In a microscope's focus drive the nosepiece rides up and down on a bought crossed-roller way. The way's fixed half needs a back plate that ties it to the two side cheeks of the gearbox.

Datum in mm: x from the middle between the cheeks, y rearwards from the back of the way's fixed half, z up from the focus knobs' axis.
- Way: 30 wide, from z = -24 to 26, with M3 threads at x = ±10.5, z = -9 and 11.
- Cheeks: inner faces at x = ±23, ending at y = 10. Each has M3 clearance holes at y = 5, z = -16 and 8.
- The stand's ceiling is at z = 28.
- In use the drive lifts up to 20 N. With both hands at an end stop it is 440 N, and the 20 degree rack teeth then push the way rearwards with 440 x tan 20° = 160 N.
- The way must stay straight, as any bend shifts the image.
- 2,000 a year.

This plate is a beam between two cheeks, and stiffness matters more than strength. I mill it from 6061-T6 as a plain block of 46 x 10 x 52 mm, so the face behind the way is flat and the ends are square to it. It is anodised black.

The 46 mm width fills the space between the cheeks and so sets their distance. The height runs from the way's lower end up to the ceiling, level with z = 28, and backs the way over its whole length.

At 10 mm thick, 160 N in the middle bends it by 160 x 46³ / (48 x 69,000 x 4,333), about 1 µm. In normal focusing the push is 20 x tan 20° = 7 N, and the bend is far below that.

The thickness also leaves 3.5 mm of metal on each side of the M3 threads in the ends. These are 8 mm deep, and their drilled tips stop at least 1.3 mm short of the four through holes for the way's screws.

CAD program (CadQuery, mm):

```python
"""Focus guide. x and z are the brief's; y = 28 here is the brief's y = 0, the back of the way's fixed half."""

import cadquery as cq

WALL = 3
VALLEY_Z = 101
AXIS_Y = 126
FOCUS_Y = 62
FOCUS_Z = 70
CHEEK_X = 23
CEILING = VALLEY_Z - WALL - FOCUS_Z
SLIDE_BACK = 16
SLIDE_FOOT = -24
WAY_H = 12
WAY_L = 50
GUIDE_T = 10
WAY_TABLE_SCREWS = [(x, y) for x in (-10.5, 10.5) for y in (-10, 10)]
CHEEK_END = AXIS_Y - FOCUS_Y + SLIDE_BACK + WAY_H + GUIDE_T
CHEEK_SCREWS = [(CHEEK_END - GUIDE_T / 2, z) for z in (-16, 8)]
PITCH = {2: 0.4, 3: 0.5, 4: 0.7, 5: 0.8}
SIDES = (">X", "<X")


def tapped(body, side, origin, d, depth):
    """A tapped hole in a side face, with its tap drill running on below the thread."""
    return (
        body.faces(side)
        .workplane(origin=origin)
        .cboreHole(d - PITCH[d], d, depth, depth + 3 * PITCH[d])
    )


p = (
    cq.Workplane("XY", origin=(-CHEEK_X, SLIDE_BACK + WAY_H, SLIDE_FOOT))
    .box(2 * CHEEK_X, GUIDE_T, CEILING - SLIDE_FOOT, centered=False)
    .faces(">Y")
    .workplane(origin=(0, 0, SLIDE_FOOT + WAY_L / 2))
    .pushPoints(WAY_TABLE_SCREWS)
    .hole(3.4)
)

for side in SIDES:
    for y, z in CHEEK_SCREWS:
        p = tapped(p, side, (0, FOCUS_Y - AXIS_Y + y, z), 3, 8)

result = p
```
